Closes the gearbox that locks a charging plug, and keeps its loose-laid parts in place. Datum: the case's rim; x from the bolt, y from the wall it leaves through, depths below the rim.

- Case: 76 × 39 outside, walls 1.5; screws 2.9 at (−28, 8) and (29, 30).
- Motor: flat 1.0 deep, along y 26.5, x −31.5 to −6.5.
- Worm journal: 2 across, 8.5 deep, in an open slot 2.2 wide at (15.9, 26.5).
- Gear axle: 2 across, ending at the rim, at (8.7, 13.5); gear's face 7 deep.
- Bolt: 4 across, 15.8 deep, in an open slot 4.3 wide at x 0 in the y = 0 wall.
- Motor's rear shaft: 2 across, 8.5 deep, in an open slot 3 wide through the left wall at y 26.5. All three slots have these widths at the axis, and widen from there by 1° a side toward the rim.
- Switch: top 13.7 deep at (−8.4, 9.1).
- Four thin leads leave near (−20, 9).
- Bolt force up to 30 N; −35 to +75 °C; 20,000 a year.

Everything in the case drops in from above, so the cover must finish each bearing and hold each part down. A single moulding does this with fingers of different lengths and no further pieces. Glass-filled PBT keeps its size in damp air, which these small clearances need.

The plate is 1.5 thick, with a 0.9 lip that centres it inside the case. From it reach:

- two ribs, 1 long, that meet the motor's flat;
- a finger 7.35 long over the worm's journal and one 13.65 long over the bolt, each leaving 0.15 to run;
- a finger 7 long that closes the rear shaft's slot;
- a finger 13.7 long that holds the switch on its pegs.

A boss supports the axle's end and stops 0.2 above the gear. Its bore is blind, so the axle cannot work out. The leads leave by a 6 mm hole. All fingers point the same way, so the mould needs no side cores.

The part in CadQuery (millimetres):

```python
"""Lock cover."""

from math import radians, tan
import cadquery as cq

SMALL_CLEAR = 3.3
DRAFT = 1
LOCK_PIN_D = 4
LOCK_W, LOCK_H, LOCK_DEPTH, LOCK_WALL = 76, 39, 21, 1.5
LOCK_COVER_SCREWS = [(-28, 8), (29, 30)]
MODULE = 0.5
WHEEL_TEETH = 40
PINION_TEETH = 18
WORM_D = 6
PIN_Z = 5.2
RACK_PITCH_X = 4.2
GEAR_AT = (RACK_PITCH_X + MODULE * PINION_TEETH / 2, 13.5)
WHEEL_T = 3
AXLE_D = 2
MOTOR_X, MOTOR_Y, MOTOR_Z = -6.5, GEAR_AT[1] + (MODULE * WHEEL_TEETH + WORM_D) / 2, 12.5
MOTOR_L = 25
MOTOR_FLATS = 15
MOTOR_RIB, MOTOR_RIBS = (1.2, 12), [(MOTOR_X - x, MOTOR_Y) for x in (5, MOTOR_L - 5)]
WORM_X = -3
WORM_L = 21
JOURNAL_X = WORM_X + WORM_L - 2.1
SWITCH_AT = (-8.4, 9.1)
SWITCH = (6.5, 12.8, 5.8)
LOCK_LEAD_AT = (-20, 9)


def grown(size, margin):
    return size[0] + 2 * margin, size[1] + 2 * margin


def rounded(size, z1, at, radius):
    """A plate of that size from z = 0 to z1, with rounded corners."""
    return cq.Workplane("XY", origin=(*at, 0)).rect(*size).extrude(z1).edges("|Z").fillet(radius)


def pad(size, z1, at, draft=0):
    """A rectangular pad or rib of that size at z = 0, narrowing down toward z1."""
    plane = cq.Plane(origin=(*at, 0), xDir=(1, 0, 0), normal=(0, 0, -1))
    return cq.Workplane(plane).rect(*size).extrude(-z1, taper=draft)


size, middle = (LOCK_W, LOCK_H), (0, LOCK_H / 2)
rim = rounded(grown(size, -LOCK_WALL - 0.15), -0.9, middle, 1.4).cut(
    rounded(grown(size, -LOCK_WALL - 1.2), -0.9, middle, 0.5)
)
part = rounded(size, LOCK_WALL, middle, 3).union(rim)

for at in MOTOR_RIBS:  # hold the motor on its bed
    part = part.union(pad(MOTOR_RIB, MOTOR_Z + MOTOR_FLATS / 2 - LOCK_DEPTH, at))

part = (
    part
    # closes the worm's bearing
    .union(pad((LOCK_WALL, 1.9), MOTOR_Z + 1.15 - LOCK_DEPTH, (JOURNAL_X, MOTOR_Y), draft=0.5))
    # closes the pin's guide
    .union(pad((LOCK_PIN_D + 0.6, LOCK_WALL), PIN_Z + LOCK_PIN_D / 2 + 0.15 - LOCK_DEPTH, (0, LOCK_WALL / 2), draft=DRAFT))
    # closes the slot of the motor's rear shaft
    .union(pad((LOCK_WALL, 3), MOTOR_Z + 1.5 - LOCK_DEPTH, ((LOCK_WALL - LOCK_W) / 2, MOTOR_Y), draft=DRAFT))
    # holds the switch on its pegs
    .union(pad((1.5, 5), LOCK_WALL + SWITCH[2] - LOCK_DEPTH, SWITCH_AT, draft=DRAFT))
)

post_h = LOCK_DEPTH - (MOTOR_Z + WHEEL_T / 2 + 0.2)
post = cq.Solid.makeCone(
    4.6 / 2,
    4.6 / 2 - post_h * tan(radians(DRAFT)),
    post_h,
    pnt=cq.Vector(*GEAR_AT, 0),
    dir=cq.Vector(0, 0, -1),
)
part = part.union(cq.Workplane(obj=post))

part = (
    part
    .cut(cq.Workplane("XY", origin=(*GEAR_AT, 0.3)).circle((AXLE_D + 0.1) / 2).extrude(-LOCK_DEPTH - 0.3))
    .cut(cq.Workplane("XY").pushPoints(LOCK_COVER_SCREWS).circle(SMALL_CLEAR / 2).extrude(LOCK_WALL))
    # way out for the leads
    .cut(cq.Workplane("XY").pushPoints([LOCK_LEAD_AT]).circle(6 / 2).extrude(LOCK_WALL))
)

result = part
```
